- Closes the gap between a robot's fixed column and its turning head, and limits the turn.
- Datum: top of the column's collar, on the pan axis; angles anticlockwise from the right, with the head facing front (270 degrees).
- Collar: 127 across, fixed. A steel pin of 4 stands on it at 90 degrees, radius 52.5, up to z = 6.
- Pan hub: turns with the head; 62 across, with M3 threads at z = 25, at 90, 245 and 295 degrees.
- Head: its underside begins at z = 33, with an oval opening 135 wide and 113 deep.
- The head is driven 175 degrees each way and must meet a hard stop just beyond. The drive gives 2.5 N m at most.
- Seen from all sides; dust should stay out.
- 100 a year.

One shell has to be round below, oval above and carry a stop inside. At 100 a year I print it in PA12 and paint it, rather than make a tool with slides.

The wall is 3 thick. It starts 1 mm above the collar, 120 across, and spreads to 134 x 112, which leaves 0.5 in the head's opening. The narrow gap below keeps most dust out without rubbing.

Three spokes of 13 diameter reach in to the hub. The screw heads sit 4 mm from it, and 6.5 holes let a key in from outside. The spokes' ends are 62.6 across, 0.3 clear of the hub on each side, because a print can be 0.3 out: at 62.1, only 0.05 clear, the neck might not go on. The screws draw the ends up to the hub.

The stop is a rib at the front, opposite the pin, 3.6 wide. Rib and pin meet when their middles are 1.8 + 2 = 3.8 apart. At radius 52.5 that is 4.15 degrees, so the head stops at 175.85 on paper. The force is 2.5 / 0.0525 = 48 N. Above the pin, with 1 mm between, the rib widens to 14.4, which backs up the thin part.

The spare 0.85 degrees is 0.78 mm at the pin. The M3 screws in their 3.4 holes let the neck sit 0.2 aside at radius 35, which is 0.3 at the pin, and print and paint can add another 0.3. That makes 0.6, so the stop stays outside the 175 degrees. A rib 4.6 wide would stop the head at 175.3, with only 0.28 mm to spare, and could strike inside them.

CAD program (CadQuery, mm):

```python
"""Neck. Its rib meets the pin in the collar just beyond the pan range. Here z counts from the floor: the top of the collar, the brief's datum, is at z = 1310."""

import cadquery as cq

WALL = 3
SEAM = 1
COLLAR_Z1 = 1310
COLLAR_WEB = 6
NECK_D, NECK_TOP, NECK_SCREW_Z, NECK_SCREW_ANGLES = 120, (134, 112), 1335, (245, 295, 90)  # round below; its width and depth under the chin
TILT_Z = 1430
HEAD_ROWS = ((-72, 165, 72), (-66, 172, 78), (-55, 178, 84), (-35, 181, 87), (-5, 181, 87), (25, 180, 86), (50, 174, 83), (68, 164, 76), (80, 152, 66))
PAN_STOP_W = 3.6  # leaves 0.78 at the pin for the screws' play, print and paint
PAN_BEARING_Z = (1323, 1348)
HUB_D = 62
FLOOR_Z = 1355
STOP_PIN_R = 52.5
CLEARANCE = {3: 3.4, 4: 4.5, 5: 5.5, 6: 6.6, 8: 9}


def radial(d, r, length, angle):
    """A rod that runs outwards from radius r, at the height of the neck's screws."""
    rod = cq.Workplane("YZ", origin=(r, 0, NECK_SCREW_Z)).circle(d / 2).extrude(length)
    return rod.rotate((0, 0, 0), (0, 0, 1), angle)


def between(x, y, z):
    """All that lies between these planes."""
    return cq.Workplane("XY", origin=(x[0], y[0], z[0])).box(x[1] - x[0], y[1] - y[0], z[1] - z[0], centered=False)


HUB_Z = PAN_BEARING_Z[0] - 1
NECK_Z0 = COLLAR_Z1 + SEAM
CHIN_Z = TILT_Z - HEAD_ROWS[3][2]
NECK_Z1 = FLOOR_Z - 5
SPOKE_D = 13
BOSS_FLOOR = 4
KEY_HOLE = 6.5
NECK_SEAT_R = HUB_D / 2 + BOSS_FLOOR


def neck_body(inset):
    """It spreads to the sides as it rises, and draws in under the chin."""
    rings = []
    for t in (0, 0.25, 0.5, 0.75, 1):
        rx, ry = [(NECK_D + (top - NECK_D) * t ** 2) / 2 - inset for top in NECK_TOP]
        center = cq.Vector(0, 0, NECK_Z0 + (CHIN_Z - NECK_Z0) * t)
        rings.append(cq.Wire.makeEllipse(rx, ry, center, cq.Vector(0, 0, 1), cq.Vector(1, 0, 0)))
    body = cq.Workplane(obj=cq.Solid.makeLoft(rings))
    return body.faces(">Z").wires().toPending().extrude(NECK_Z1 - CHIN_Z)


spokes = cq.Workplane("XY")
ribs = [
    between(x=(-half, half), y=(-NECK_D, 4 - STOP_PIN_R), z=(z, HUB_Z + 4))
    for half, z in ((PAN_STOP_W / 2, NECK_Z0), (2 * PAN_STOP_W, COLLAR_Z1 + COLLAR_WEB + SEAM))  # wider over the pin's top
]
spokes = ribs[0].union(ribs[1])
for angle in NECK_SCREW_ANGLES:
    spokes = spokes.union(radial(SPOKE_D, 0, NECK_D, angle))
spokes = spokes.intersect(neck_body(1))

hub = cq.Workplane("XY", origin=(0, 0, NECK_Z0)).circle((HUB_D + 0.6) / 2).extrude(NECK_Z1 - NECK_Z0)  # a print can be 0.3 out
part = neck_body(0).cut(neck_body(WALL)).union(spokes).cut(hub)
for angle in NECK_SCREW_ANGLES:
    part = part.cut(radial(CLEARANCE[3], NECK_SEAT_R - 2 * BOSS_FLOOR, 2 * BOSS_FLOOR, angle))
    part = part.cut(radial(KEY_HOLE, NECK_SEAT_R, NECK_D, angle))

result = part
```
